On a folded drone, the spray rod swings up under the rotor arm and has to be kept there on the road.

Interfaces, from the arm tube's axis:
- Arm: a carbon tube, 50 mm across, which may not be drilled.
- Rod: an aluminium tube, 22 mm across, parallel to the arm and 73 mm under it. It arrives from below.
- A soft 8 mm hose runs along the arm, 46 mm under its axis, and must pass.

Needs:
- The rod weighs on the clip with 6 N. It must stay in over rough tracks and come out with one hand.
- Used several times a day.
- No scratches on either tube.
- Sun, water and pesticide.
- Production: 1,600 a year.

Everything here can be drawn in one plane: a ring for the arm, a passage for the hose and two jaws for the rod. So I cut it by laser from 10 mm acetal plate, which springs well and won't scratch the tubes. The plate must be a black, UV-stabilised grade, as plain acetal turns brittle in the sun. A mould would only pay at larger numbers.

The ring is slit below and drawn shut by one M3 bolt through both legs, so the arm needs no hole. Under the bolt the legs part to 11 mm, and the 8 mm hose passes between them.

The jaws are 3 mm thick. Their throat is 18 mm wide, so each springs 2 mm over the 22 mm rod. Over about 24 mm of free length that strains the acetal by 3 x 3 x 2 / (2 x 24²) = 1.6%, which it should stand daily. I expect the pair to hold with about 20 N, three times the rod's weight, and will test it. Their tips flare outward, so that the rod finds its own way in.

The model, in FreeCAD:

```python
"""Rod clip, drawn lying flat. The origin is on the arm tube's axis; y points up, z along the arm. Heights named _Z run along y."""

import FreeCAD as App
import Part
from FreeCAD import Vector
from math import sin, tan

X = Vector(1, 0, 0)
Z = Vector(0, 0, 1)
CLEAR = {3: 3.4, 4: 4.5, 5: 5.5, 6: 6.6, 8: 8.4}
TUBE_D = 50
CLIP_T = 10
CLIP_R = 28.5
CLIP_BOLT_Z = -33
CLIP_NECK = 20
CLIP_THROAT = 18  # each jaw springs 2 mm over the rod, and the two keep it with 20 N; its weight asks 6
JAW_BACK, JAW_T, JAW_ROOT, JAW_TIP = 15.5, 3, -56, -87
CLIP_LEGS = [(1.5, -20), (1.5, -38), (5.5, -40, 2), (5.5, -68), (8.5, -68), (8.5, JAW_ROOT + 2, 1.5), (JAW_BACK - JAW_T, JAW_ROOT + 2, 1.5),
             (JAW_BACK - JAW_T, -72, 3), (CLIP_THROAT / 2, -77), (CLIP_THROAT / 2, -80), (13, JAW_TIP), (JAW_BACK, JAW_TIP, 1),
             (JAW_BACK, -52, 10), (CLIP_NECK / 2, -38, 6), (CLIP_NECK / 2, -20)]
ROD_Z = -73
LOWER_ROD = (22, -243, -384)


def outline(points):
    """A closed face through (x, y) or (x, y, corner radius)."""
    corners = [Vector(p[0], p[1], 0) for p in points]
    bends = []
    for i, p in enumerate(points):
        corner = corners[i]
        if len(p) == 2:
            bends.append([corner])
            continue
        radius = p[2]
        back = (corners[i - 1] - corner).normalize()
        ahead = (corners[(i + 1) % len(corners)] - corner).normalize()
        half = back.getAngle(ahead) / 2
        inward = (back + ahead).normalize()
        start = corner + back * (radius / tan(half))
        middle = corner + inward * (radius / sin(half) - radius)
        end = corner + ahead * (radius / tan(half))
        bends.append([start, middle, end])
    edges = []
    for i, bend in enumerate(bends):
        edges.append(Part.LineSegment(bends[i - 1][-1], bend[0]).toShape())
        if len(bend) == 3:
            edges.append(Part.Arc(*bend).toShape())
    return Part.Face(Part.Wire(edges))


def disc(radius, y=0):
    """A disc as thick as the clip, its seam turned down into the slot."""
    shape = Part.makeCylinder(radius, CLIP_T)
    shape.rotate(Vector(0, 0, 0), Z, -90)
    shape.translate(Vector(0, y, 0))
    return shape


legs = CLIP_LEGS
slot = Part.makeBox(2 * legs[0][0], 2 * CLIP_R, CLIP_T, Vector(-legs[0][0], -2 * CLIP_R, 0))
leg = outline(legs).extrude(Z * CLIP_T)

clip = disc(CLIP_R).cut(slot)
clip = clip.multiFuse([leg, leg.mirror(Vector(0, 0, 0), X)])
clip = clip.cut(disc(TUBE_D / 2))
clip = clip.cut(disc(LOWER_ROD[0] / 2 + 0.1, ROD_Z))
clip = clip.removeSplitter()

bolt_hole = Part.makeCylinder(CLEAR[3] / 2, CLIP_NECK, Vector(CLIP_NECK / 2, CLIP_BOLT_Z, CLIP_T / 2), -X)
clip = clip.cut(bolt_hole)

result = clip
Part.show(result)
```
